- Job: the soft upper body of an artificial left foot. It gives the foot its shape in the shoe and surrounds the stiff keel.
- Datum: floor below the ankle pin; toe toward -x, z up, mm.
- Keel: 44 wide, x -108 to 42, underside z 28, top z 68 back from x -40, sloping down to the toe. Bonded in.
- Below: a flat sole and a toe strip at z 28. Behind x 22 a soft heel wedge, whose top rises rearward at 23°, to z 41 at x 42.
- Ankle metal stands on the keel's top. It sweeps x -38 to 44 and y ±22, and tips 15° toe-down and 6° toe-up.
- Shoe: inside about 253 long, and 87 wide at x -52. The shin's covering starts at z 106.
- Motion: the toes ahead of the keel bend at every step. The keel carries the 1000 N wearer.
- -10 to 50 °C, sweat. 400 a year.

The keel takes the weight, so this piece only has to fill the shoe, flex at the toes and leave the ankle free. I mould it in polyurethane foam at 0.35 g/cm³. Carving each one from block would leave the ankle's well and the keel's pocket to handwork.

The mould's cavity carries the well, and its core is a dummy of the keel, so both hollows come out to size for bonding. The piece is 245 mm long, 249 with the heel wedge, and ends at z 100, 6 mm below the shin's covering. That covering is soft foam and tips with the shin: behind, it meets the rim at about 7° toe-down and is squeezed by about 7 mm at 15°. At some 5 kPa over 5 cm² that is 2.5 N, next to nothing for the ankle.

The well starts at x -38.5 to 43 on the keel's top and widens upward to about x -39 to 46 and y ±26, because the tipping metal swings further back as it moves. That leaves a rim only 3 to 6 mm thick, thinnest at the front corners, which can give if touched. Ahead of the keel the toes are solid foam. The underside follows the 23° slope behind, for a full glue face on the heel wedge.

The model, in CadQuery:

```python
"""Foot upper."""

import math
import cadquery as cq

ANKLE_Z = 86
FOOT_ROWS = [(26, -177, 72, -43, 41, 2.5, 0.09, 13), (34, -175, 71, -42, 40, 2.4, 0.08, 13), (41, -165, 70, -39, 37, 2.3, 0.03, 12),
             (47, -141, 69, -36, 34, 2.3, -0.02, 8), (53, -108, 68, -34, 33, 2.2, -0.05, 4), (61, -79, 66, -33, 32, 2.3, -0.04, 1),
             (73, -58, 63, -32, 32, 2.4, -0.02), (88, -46, 57, -31, 31, 2.4), (104, -42, 50, -31, 31, 2.3)]
SHIN_ROWS = [(120, -39, 41, -31, 31, 2.2), (140, -37, 35, -31, 31, 2.2), (160, -37, 32, -30, 30, 2.1), (185, -37, 32, -30, 32, 2.1),
             (215, -38, 38, -33, 37, 2.1), (250, -40, 48, -40, 42, 2.1), (285, -42, 57, -46, 46, 2.1), (320, -45, 63, -50, 48, 2.1),
             (350, -47, 64, -52, 50, 2.1), (380, -49, 56, -48, 48, 2.2), (405, -50, 48, -45, 45, 2.3), (425, -51, 45, -44, 45, 2.3),
             (445, -54, 42, -43, 47, 2.3), (470, -56, 43, -42, 48, 2.3)]
THIGH_ROWS = [(488, -62, 47, -47, 54, 2.3), (503, -68, 43, -46, 54, 2.3), (520, -73, 41, -46, 55, 2.3), (537, -73, 42, -48, 57, 2.2),
              (560, -73, 47, -53, 58, 2.2), (590, -74, 52, -59, 60, 2.2), (620, -74, 57, -64, 61, 2.1), (650, -74, 62, -69, 62, 2.1),
              (680, -73, 68, -74, 63, 2.1), (710, -73, 75, -79, 64, 2.1), (750, -73, 84, -86, 65, 2.1)]
ROUND = 32  # points on a section
FORK_END = -18
SOLE_TOP = 28
FOOT_TOP = 100
KEEL_W, KEEL_TOP, KEEL_BACK = 44, ANKLE_Z + FORK_END, 42
HEEL_START, HEEL_NOSE, HEEL_SLOPE = 22, (29.2, SOLE_TOP, 7), 23  # the heel wedge begins with a round nose
ANKLE_WELL = [(KEEL_TOP - 1, -38.5, 43, -23.5, 23.5, 2.6, 0.1), (85, -38.8, 45, -25, 25, 2.6, 0.05), (FOOT_TOP + 2, -39.1, 46, -26, 26, 2.6)]


def sin(degrees):
    return math.sin(math.radians(degrees))


def cos(degrees):
    return math.cos(math.radians(degrees))


def tan(degrees):
    return math.tan(math.radians(degrees))


def belt(plane, circles):
    """The outline that runs round the circles on their common tangents, drawn on a workplane."""
    circles = [(*c, 0)[:3] for c in circles]
    pairs = list(zip(circles, circles[1:] + circles[:1]))
    normals = [math.atan2(b[1] - a[1], b[0] - a[0]) - math.acos((a[2] - b[2]) / math.hypot(b[0] - a[0], b[1] - a[1]))
               for a, b in pairs]
    at = lambda c, angle: (c[0] + c[2] * math.cos(angle), c[1] + c[2] * math.sin(angle))
    path = plane.moveTo(*at(circles[0], normals[0]))
    for (a, b), here, then in zip(pairs, normals, normals[1:] + normals[:1]):
        path = path.lineTo(*at(b, here))
        if b[2]:
            sweep = math.copysign((math.copysign(1, b[2]) * (then - here)) % math.tau, b[2])
            path = path.threePointArc(at(b, here + sweep / 2), at(b, then))
    return path.close()


def across(outline, width=200):
    """The prism along y of an outline in the side view."""
    return belt(cq.Workplane("XZ", origin=(0, width / 2, 0)), outline).extrude(width)


def even(rows, step):
    """Rows at even steps, on curves that pass through the given ones and never overshoot them."""
    rows = [(*row, 0, 0)[:8] for row in rows]
    spans = [math.hypot(b[0] - a[0], max(abs(v - u) for u, v in zip(a[1:5], b[1:5]))) for a, b in zip(rows, rows[1:])]
    rates = [[(v - u) / h for u, v in zip(a, b)] for a, b, h in zip(rows, rows[1:], spans)]
    slopes = [rates[0], *([2 * p * q / (p + q) if p * q > 0 else 0 for p, q in zip(a, b)] for a, b in zip(rates, rates[1:])), rates[-1]]
    out, count = [], round(sum(spans) / step)
    for i in range(count + 1):
        s, k = i * sum(spans) / count, 0
        while k < len(spans) - 1 and s > spans[k]:
            s, k = s - spans[k], k + 1
        t, h = s / spans[k], spans[k]
        out.append(tuple((1 + 2 * t) * (1 - t) ** 2 * a + t * (1 - t) ** 2 * h * p + t * t * (3 - 2 * t) * b + t * t * (t - 1) * h * q
                         for a, b, p, q in zip(rows[k], rows[k + 1], slopes[k], slopes[k + 1])))
    return out


def spot(row, angle):
    z, x0, x1, y0, y1, n, egg, swing = row
    r = (abs(cos(angle)) ** n + abs(sin(angle)) ** n) ** (-1 / n)
    c, s = r * cos(angle), r * sin(angle)
    return cq.Vector((x0 + x1 + (x1 - x0) * c) / 2, (y0 + y1 + (y1 - y0) * s * (1 - egg * c)) / 2 + swing * ((1 - c) / 2) ** 4, z)


def hoop(row):
    ring = [spot(row, 360 * j / ROUND) for j in range(ROUND)]
    half = ROUND // 2
    way = lambda j: ((ring[j + 1] - ring[j - 1]) * 8 - (ring[j + 2] - ring[j - 2])) * (1 / 12)
    return cq.Wire.assembleEdges([
        cq.Edge.makeSpline((ring + ring)[j:j + half + 1], tangents=[way(j), way(half - j)],
                           parameters=[float(i) for i in range(half + 1)], scale=False)
        for j in (0, half)])


def body(rows):
    """The smooth solid through the rows."""
    return cq.Workplane(obj=cq.Solid.makeLoft([hoop(row) for row in rows]))


LEG = even(FOOT_ROWS + SHIN_ROWS + THIGH_ROWS, 10)


def heel_line(end):
    """The top of the heel wedge, which keel and upper lie on, from its nose back to that x."""
    x, z, r = HEEL_NOSE
    return [(HEEL_START, SOLE_TOP, 0), (x, z, -r), (end, z + r / cos(HEEL_SLOPE) + (end - x) * tan(HEEL_SLOPE), 0)]


def keel_outline():
    return [(-104, SOLE_TOP + 4, 4), *heel_line(KEEL_BACK), (KEEL_BACK, KEEL_TOP), (-40, KEEL_TOP), (-78, 66, -18)]


def above_heel():
    return across([(-250, SOLE_TOP), *heel_line(130), (130, FOOT_TOP), (-250, FOOT_TOP)])


def foot_outside():
    return body([row for row in LEG if row[0] <= FOOT_TOP + 30])


def keel_room():
    return across(keel_outline(), KEEL_W)


def ankle_well():
    above_keel = cq.Workplane("XY", origin=(0, 0, KEEL_TOP)).box(600, 600, 200 - KEEL_TOP, centered=(True, True, False))
    return body(even(ANKLE_WELL, 10)).intersect(above_keel)


result = (
    foot_outside()
    .intersect(above_heel())
    .cut(keel_room())
    .cut(ankle_well())
)
```
